The control panel of a milk analyzer is covered by one clear, closed film of 0.15 mm, pressed with wet fingers. Between film and case lies this layer, which carries the film and frames what is under it.

Datum: the middle of the panel's recess, X right, Y up.

- Recess: 174.6 x 114.6 mm, 1 mm deep; film and layer must both stay below its rim.
- Display: visible field 77 x 25.2 mm, centred at X 32, Y -1. Its metal frame shows through a case opening of 97.8 x 40.5 mm and should be hidden.
- Keys: nine caps, 15 mm square, at 17.5 mm pitch, centred at X -53, Y 0. They come from behind and must touch the film.
- It is glued on both faces.
- 100 a year.

The layer is flat with many openings, so it is laser-cut from opaque PET sheet, which needs no die and is easy to glue.

- *Thickness:* 0.3 mm. With the film the stack is 0.45 mm, so the film's edge lies 0.55 mm below the recess's rim, where a cloth can't lift it.
- *Outline:* 174 x 114 mm, 0.3 mm of play all round.
- *Display:* the window is 75 x 23.5 mm, smaller than the visible field, because the metal frame starts at the field's edge: a window of 78 x 26 mm would leave a strip of it 0.5 mm wide at the sides and 0.4 mm above and below in sight. The rest bridges the case's wider opening and, seen squarely, hides the whole frame. It covers the frame's edge by 1 mm at the sides and 0.85 mm above and below, and still clears the characters, which take about 70.4 x 20.8 mm on a common module of 20 x 4.
- *Keys:* nine openings of 15.8 mm let the caps through to the film with 0.4 mm around each. At the given pitch that leaves webs of 1.7 mm. They are narrow, but they are glued to case and film and carry no load.

CAD program (build123d, mm):

```python
"""Overlay. The spacer under the face film, with room for the keys and the display's window."""

from build123d import *

OVERLAY = (174, 114)
OVERLAY_T = 0.3
KEY = 15
KEY_PITCH = 17.5
KEY_X = -53
KEY_PLAY = 0.4
KEYS = [(i * KEY_PITCH, j * KEY_PITCH) for j in (1, 0, -1) for i in (-1, 0, 1)]
DISPLAY_AT = (32, -1)
WINDOW = (75, 23.5)  # smaller than the visible field, to cover the edge of the display's frame


def shifted(points, x, y):
    return [(a + x, b + y) for a, b in points]


with BuildPart() as film:
    with BuildSketch():
        RectangleRounded(*OVERLAY, 1)
        with Locations(DISPLAY_AT):
            RectangleRounded(*WINDOW, 0.5, mode=Mode.SUBTRACT)
        with Locations(*shifted(KEYS, KEY_X, 0)):
            RectangleRounded(KEY + 2 * KEY_PLAY, KEY + 2 * KEY_PLAY, 2, mode=Mode.SUBTRACT)
    extrude(amount=OVERLAY_T)

result = film.part
```
